A robot's motor board and computer need a floor to stand on, bolted across two chassis rails. Origin: midway between the rails, x across, y lengthwise, in mm.

- Rails: 10 mm wide, centre lines at x = -30 and +30, tops level. M3 screws go down through them at y = -20 and +20.
- Six M2.5 standoffs carry the boards: at x = -43, -6 and +43, each at y = -31 and y = +27. They are 4.7 mm across flats and are screwed on from below. The lower board is opaque, lies 6 mm above your part and covers x = -46.5 to +46.5 and y = -34.5 to +40.5.
- Motors stand up through the chassis beyond y = -40 and y = +40, and their leads rise between them and your part at the front.

The boards weigh about 100 g. The real load is a hand pushing in a plug, up to 30 N over one standoff. Leads run underneath, and pupils should be able to follow them by eye. The part must insulate. We build 1,000 a year and expect the board layout to change.

A layout that may change argues against a mould, so the deck is laser-cut from 3 mm acrylic, which also insulates. The sheet is clear, but it shows the leads from above only while the lower board is off: that board hides all but 1.5 mm at the deck's edges. With it on, pupils must look in from the side, from below the rails.

The main field is 70 mm wide, flush with the rails' outer faces. The outer standoffs lie 8 mm beyond the rails, so 10 mm wide bars with round ends run across at y = -31 and +27 and reach x = 48 on each side. The deck ends at y = -36 and +32, clear of the motors and the rising leads.

The worst push is on an inner standoff, 19 mm from one rail and 31 from the other. Even a lone 10 mm strip would see 353 N mm over 11 mm³, or 32 MPa, about half of what acrylic breaks at. Acrylic cracks from sharp inside corners, so the bars join the field with 2 mm radii.

Six 2.7 mm holes take the standoff screws and four 3.4 mm holes the rail screws.

CAD program (CadQuery, mm):

```python
"""Deck."""

import cadquery as cq

GRID = 10
HALF = GRID / 2
SHORT_BEAM = 50
M3_CLEAR = 3.4
M25_CLEAR = 2.7
BAY = SHORT_BEAM
POST_X = (BAY + GRID) / 2
DECK_THICK = 3
DECK_HALF, DECK_LOBE, DECK_CORNER = POST_X + HALF, 5, 2
DECK_BOLTS = [(x, y) for x in (-POST_X, POST_X) for y in (-20, 20)]
PI_HOLES = (58, 49)
STACK_X, STACK_FRONT = 43, -31
STACK_REAR = STACK_FRONT + PI_HOLES[0]
PI_POSTS = [(x, y) for x in (STACK_X - PI_HOLES[1], STACK_X) for y in (STACK_FRONT, STACK_REAR)]
NUT_POSTS = [(-STACK_X, y) for y in (STACK_FRONT, STACK_REAR)]
STACK_POSTS = PI_POSTS + NUT_POSTS

lobes = (
    cq.Workplane("XY")
    .pushPoints([(0, STACK_FRONT), (0, STACK_REAR)])
    .slot2D(2 * STACK_X + 2 * DECK_LOBE, 2 * DECK_LOBE)
    .extrude(DECK_THICK)
)

result = (
    cq.Workplane("XY")
    .center(0, (STACK_FRONT + STACK_REAR) / 2)
    .rect(2 * DECK_HALF, STACK_REAR - STACK_FRONT)
    .extrude(DECK_THICK)
    .union(lobes)
    .edges("|Z")
    .filter(lambda e: abs(abs(e.Center().x) - DECK_HALF) < 0.01)
    .fillet(DECK_CORNER)
    .faces(">Z")
    .workplane(origin=(0, 0, 0))
    .pushPoints(STACK_POSTS)
    .hole(M25_CLEAR)
    .pushPoints(DECK_BOLTS)
    .hole(M3_CLEAR)
)
```
